Ten times a year we need a part that hangs a back frame on its hip belt. It lies between the wearer's pelvis and the frame's spine, so it must be thin and flat.

Take the lower of its two spine bolts as datum. The second is 50 mm above it; both are M5, on the centre line. The belt is fixed with four M5 bolts at 28 mm to either side, 10 below and 60 above the datum. The spine has a row of holes, 25 mm apart, and the plate must work at four heights. At the highest it enters a notch in the plate above, 132 mm wide, whose edge is 108 above the datum.

The frame and its payload weigh 225 N. At the drives' peak the belt also pulls the plate away from the spine with about 400 N.

Only thickness is scarce here, so I cut a plain rectangle by laser from 1.5 mm sheet in 6061-T6. It needs no bend.

It is 120 mm wide and reaches from 35 mm below the lower bolt to 105 above. At the highest setting that leaves 3 mm to the notch's edge and at least 6 at the sides. The corners are rounded to 18 mm.

The belt's pull bends the plate about its middle. Half of 400 N at 28 mm gives 5.6 N m, and the section through both spine bolts has 48 mm³, so the stress is about 117 MPa if the whole height shares the load. That is under half of what the alloy bears.

Two windows of 28 × 38 mm start 22 mm from the middle, where only a fifth of that moment is left. All holes are 5.5 mm. Changing the back length means moving two bolts; the belt stays on.

The part in OpenSCAD (millimetres):

```openscad
// Hip plate. y is the height above the ground on a standing wearer: the datum, the lower spine bolt, lies at (0, 1000).

$fn = 96;

CLEAR = 5.5;
PLATE_T = 1.5;
HIP_BOLTS = [[0, 1000], [0, 1050]];
BELT_BOLTS = [for (x = [-28, 28], z = [990, 1060]) [x, z]];
HIP_SPAN = [965, 1105];
HIP_HALF = 60;
eps = 0.01;

function about(width, middle = 0) = [middle - width / 2, middle + width / 2];

module holes(d, z0, z1, at) {
    for (p = at)
        translate([p[0], p[1], z0 - eps])
            cylinder(d = d, h = z1 - z0 + 2 * eps);
}

// A rectangle with round corners, extruded between two heights.
module block(xs, ys, zs, radius) {
    translate([xs[0], ys[0], zs[0]])
        linear_extrude(zs[1] - zs[0])
            offset(r = radius)
                offset(delta = -radius)
                    square([xs[1] - xs[0], ys[1] - ys[0]]);
}

difference() {
    block(about(2 * HIP_HALF), HIP_SPAN, [0, PLATE_T], 18);
    for (side = [-1, 1])
        block(about(28, side * 36), [1006, 1044], [-eps, PLATE_T + eps], 10);
    holes(CLEAR, 0, PLATE_T, concat(HIP_BOLTS, BELT_BOLTS));
}
```
